A motor lead has to pass through the middle of a robot's wrist gear without touching it. Design its guide, which turns with the wrist. Measure from the inner floor of the aluminium wrist arm, outward.

The arm has an 18 H7 bore from 0 to 8, which must hold the part. From 8 to 90 follows the gear's hollow shaft, bore 19, spinning at up to 5,600 rpm; a belt pulley ends at 90. From 95 on, the lead lies in a flat coil 73 across that winds and unwinds; the guide must keep it off the pulley. There is room for 76 across.

The lead is 5 thick. Its plug, 12 by 9 with corners of 2, has to pass through. A bought rubber grip for a 15 bore holds the lead inside. 0 to 45 °C, 400 a year.

The wall is squeezed between a 15 bore for the grip and a 19 shaft at 5,600 rpm. An 18.1 outside leaves 0.45 all round and a wall of about 1.5. I choose acetal, because a touch against the spinning shaft then does no harm, and the lead slides well on it. It is turned from bar.

The plug measures 13.4 across its rounded corners, so it passes the bore.

Acetal shrinks more than aluminium: from 20 to 0 °C it loses about 0.03 mm in this bore. The 0.1 of press fit outlasts that. The tip is chamfered to start it.

At the outer end a flange of 70 by 2 stands between pulley and coil, with 1.5 mm of air on either side. The bore opens there to 21, so the lead doesn't bend over a sharp edge. The whole part is 93.5 long and ends flush with the arm's floor.

The part in CadQuery (millimetres):

```python
"""J5 guide tube.

Z = 0 is the flange's outer face, toward the coil; the arm's floor is at z = 93.5.
"""

import cadquery as cq

PRESS = 0.1
TUBE_5 = (18, 15, 70, 2, 93.5)  # outside, inside, flange, its thickness, length

d, inside, flange, t, length = TUBE_5

# (diameter, level)
outline = [
    (flange - 1, 0), (flange, 0.5), (flange, t), (d + PRESS, t), (d + PRESS, length - 0.6), (d - 0.6, length),
    (inside + 1.2, length), (inside, length - 1.5), (inside, 2.8), (inside + 2, 0.8), (inside + 6, 0),
]

tube = (
    cq.Workplane("XZ")
    .polyline([(diameter / 2, z) for diameter, z in outline])
    .close()
    .revolve(360, (0, 0, 0), (0, 1, 0))
)

result = tube
```
